- Turns a pool cleaner's hose port through a slip coupling, so that a twisted hose cannot break the gears.
- Datum: the point where the port's axis crosses the driving pinion's at 90°; distances along the port, toward the hose.
- Pinion: straight bevel, 20 teeth, module 1, face 4.5 mm. Ratio wanted: 2.3 to 1.
- Port: journal 33.6 mm across at 13.2 mm. A flange 35.8 mm across ends at 9.25 mm and pulls on the gear.
- Coupling: two sprung V-shaped teeth on the journal, opposite each other, with 45° flanks. They stand 0.65 mm proud, from 8.55 to 11.45 mm.
- A fixed bush, 36.8 mm across, faces the gear at 13.4 mm; outside it the housing's wall stands at 14 mm or more. The housing's radius is 24.4 mm.
- Slip at about 0.3 N m; up to 30 N of pull from the hose passes through to the bush.
- Clean pool water, no grease. 30,000 a year.

The ratio of 2.3 to 1 on a 20-tooth pinion gives 46 teeth. At module 1 the gear is about 47 mm across, which leaves roughly 1 mm to the housing.

It runs in water against a plastic flange and bush, so it is acetal. At slip the teeth carry about 14 N (0.3 N m at 20.9 mm).

The bore is 33.9 mm, 0.15 mm clear of the journal at the back. Twelve V-notches run through it. The number is even, so both sprung teeth drop in together, and each notch is 0.08 mm deeper than the tooth, so the springs stay relaxed until torque acts. To slip, the teeth must sink 0.5 mm.

The flat back at 13.2 mm stands 0.2 mm off the bush and bears on it when the hose pulls.

Teeth and notches all open toward one side and lie in the core; a pin gate feeds the back. The gate sits at a radius of about 20 mm, outside the bush's 18.4 mm, or its stub would rub in the 0.2 mm gap. With the gear on the bush the housing leaves 0.6 mm there, so the stub is kept under 0.5 mm.

The model, in FreeCAD:

```python
"""Ring gear. Bevel gear that turns the hose port through its notches; the origin is the apex of the bevel pair."""

import math
import FreeCAD as App
import Part
from FreeCAD import Vector

PORT_R = 16.8
PORT_BACK = 173.2
PORT_PLAY = 0.15
DETENT_H = 0.65
DETENT_RAMP = 45
NOTCHES = 12
BACKLASH = 0.16
BEVEL_MODULE, BEVEL_PINION, BEVEL_RING, BEVEL_FACE = 1, 20, 46, 4.5
OUTPUT_X = 160


def sin(angle):
    return math.sin(math.radians(angle))


def cos(angle):
    return math.cos(math.radians(angle))


def tan(angle):
    return math.tan(math.radians(angle))


def polar(radius, angle, z):
    return Vector(radius * cos(angle), radius * sin(angle), z)


def turned(points):
    """A body of revolution about Z, from corners (radius, z)."""
    corners = [Vector(x, 0, z) for x, z in points]
    face = Part.Face(Part.makePolygon(corners + corners[:1]))
    return face.revolve(Vector(0, 0, 0), Vector(0, 0, 1), 360)


def half_tooth(teeth, radius, module, backlash, angle):
    """Half the angle of an involute tooth at that radius."""
    pitch = module * teeth / 2
    roll = math.acos(min(pitch * cos(angle) / radius, 1))
    return math.degrees((module * math.pi / 2 - backlash / 2) / (2 * pitch) + tan(angle) - math.radians(angle) - math.tan(roll) + roll)


def flank(teeth, low, high, module, backlash, angle=20):
    """Radius and half angle at the root, in the middle of the involute and at the tip."""
    return [(r, half_tooth(teeth, r, module, backlash, angle)) for r in (low, (low + high) / 2, high)]


def toothed(teeth, side, z):
    """The outline, at height z, of a gear whose teeth have that flank."""
    edges = []
    root, root_half = side[0]
    tip = side[-1][0]
    for k in range(teeth):
        a, following = k * 360 / teeth, (k + 1) * 360 / teeth
        rise, fall = ([polar(r, a + s * half, z) for r, half in side] for s in (-1, 1))
        edges += [
            Part.Arc(*rise).toShape(),
            Part.Arc(rise[-1], polar(tip, a, z), fall[-1]).toShape(),
            Part.Arc(*reversed(fall)).toShape(),
            Part.Arc(fall[0], polar(root, (a + following) / 2, z), polar(root, following - root_half, z)).toShape(),
        ]
    return Part.Wire(edges)


def bevel(teeth, mate):
    """A ring of straight bevel teeth about Z, with the apex of their cones at the origin."""
    cone, length = math.degrees(math.atan2(teeth, mate)), BEVEL_MODULE * math.hypot(teeth, mate) / 2
    back, small = length * tan(cone), 1 - BEVEL_FACE / length

    def corner(h, k=1):
        return k * (length * sin(cone) + h * cos(cone)), k * (length * cos(cone) - h * sin(cone))

    side = flank(teeth / cos(cone), back - 1.25 * BEVEL_MODULE, back + BEVEL_MODULE, BEVEL_MODULE, 1.5 * BACKLASH)
    heights = (0.5 * length * cos(cone), 1.5 * length * cos(cone))
    ends = [toothed(teeth, [(z * corner(r - back)[0] / corner(r - back)[1], half / cos(cone)) for r, half in side], z) for z in heights]
    blank = turned([corner(1.2, small), corner(1.2), corner(-2), corner(-2, small)])
    return Part.makeLoft(ends, True, True).common(blank), corner, small


RING_BACK = PORT_BACK - OUTPUT_X


def detent(height, z0, z1):
    """A V-shaped tooth on the port's journal."""
    half = (height + 0.4) / tan(DETENT_RAMP)
    tip = Vector(PORT_R + height, 0, z0)
    profile = Part.makePolygon([tip, Vector(PORT_R - 0.4, half, z0), Vector(PORT_R - 0.4, -half, z0), tip])
    return Part.Face(profile).extrude(Vector(0, 0, z1 - z0))


teeth, corner, small = bevel(BEVEL_RING, BEVEL_PINION)
inner, outer, r = corner(-1.6, small), corner(-1.6), PORT_R + PORT_PLAY
notch = detent(DETENT_H + 0.08, 0, RING_BACK + 1)
gear = teeth.fuse(turned([(r, inner[1]), inner, outer, (outer[0] - 0.3, RING_BACK), (r, RING_BACK)]))
gear = gear.cut([notch.rotated(Vector(0, 0, 0), Vector(0, 0, 1), k * 360 / NOTCHES) for k in range(NOTCHES)])

result = gear.removeSplitter()
Part.show(result)
```
